An operator in gloves runs a washing machine from a panel at the back of a recess, 336 mm wide and 518 high in view. The panel closes the recess from behind and holds a touch screen, an emergency stop, a selector and six push buttons. Dimensions run from the recess's middle: plastic strips 10 mm thick line it, and the side strips have pilot holes for 4.2 mm screws at x ±173, y −230, 0 and 230. The screen has a 316 × 214 front, a 278 × 178 body and M4 threads at ±149 and ±98 from its own middle. The switches are standard 22 mm types with bezels up to 40 mm. Thirty a year, wiped with cleaning agents.

The panel must stay flat under pushed buttons and carry a screen, so I use 3 mm aluminium 5052, cut by laser in one go and painted. At 30 a year there is no reason for a moulding. Flat and unfolded, it measures 376 × 538, which covers the lining strips and closes the recess all round.

The screen sits 100 mm above the middle, with 10 mm beside it. Its 280 × 180 cut-out clears the body by 1 mm a side.

Emergency stop and selector have a row to themselves, 84 mm apart. Below them the six buttons stand at 90 mm pitch in rows 70 mm apart, leaving at least 30 mm between bezels for gloved fingers. Switch holes are 22.3 mm, the standard size. All 4.5 mm screw holes are used from behind, so the visible face has no screw heads.

The model, in CadQuery:

```python
"""Control panel."""

import cadquery as cq

BOTH = (-1, 1)
CLEAR = {3: 3.4, 4: 4.5, 5: 5.5, 6: 6.6, 8: 9, 10: 11, 12: 13.5}  # clearance holes, ISO 273 medium
SKIN = 10
RECESS_W = 336
RECESS_H = 518
PANEL_T = 3
PANEL_SCREW_VS = (-230, 0, 230)
SCREEN_V = 100
SCREEN_CUT = (280, 180)
SCREEN_HOLES = (149, 98)
STOP_AT, SELECTOR_AT, BUTTON_PITCH, BUTTON_VS = (-42, -51), (42, -51), 90, (-124, -194)
BUTTONS = [(k * BUTTON_PITCH, v) for v in BUTTON_VS for k in (-1, 0, 1)]
BUTTON_HOLE = 22.3


def corners(x, y):
    return [(i * x, j * y) for i in BOTH for j in BOTH]


def make_control_panel():
    screen = (
        cq.Workplane("XY")
        .center(0, SCREEN_V)
        .rect(*SCREEN_CUT)
        .extrude(-PANEL_T)
        .edges("|Z")
        .fillet(2)
    )
    return (
        cq.Workplane("XY")
        .rect(RECESS_W + 4 * SKIN, RECESS_H + 2 * SKIN)
        .extrude(-PANEL_T)
        .cut(screen)
        .pushPoints([(u, SCREEN_V + v) for u, v in corners(*SCREEN_HOLES)])
        .circle(CLEAR[4] / 2)
        .cutBlind(-PANEL_T)
        .pushPoints([STOP_AT, SELECTOR_AT, *BUTTONS])
        .circle(BUTTON_HOLE / 2)
        .cutBlind(-PANEL_T)
        .pushPoints([(s * (RECESS_W + SKIN) / 2, v) for s in BOTH for v in PANEL_SCREW_VS])
        .circle(CLEAR[4] / 2)
        .cutBlind(-PANEL_T)
    )


result = make_control_panel()
```
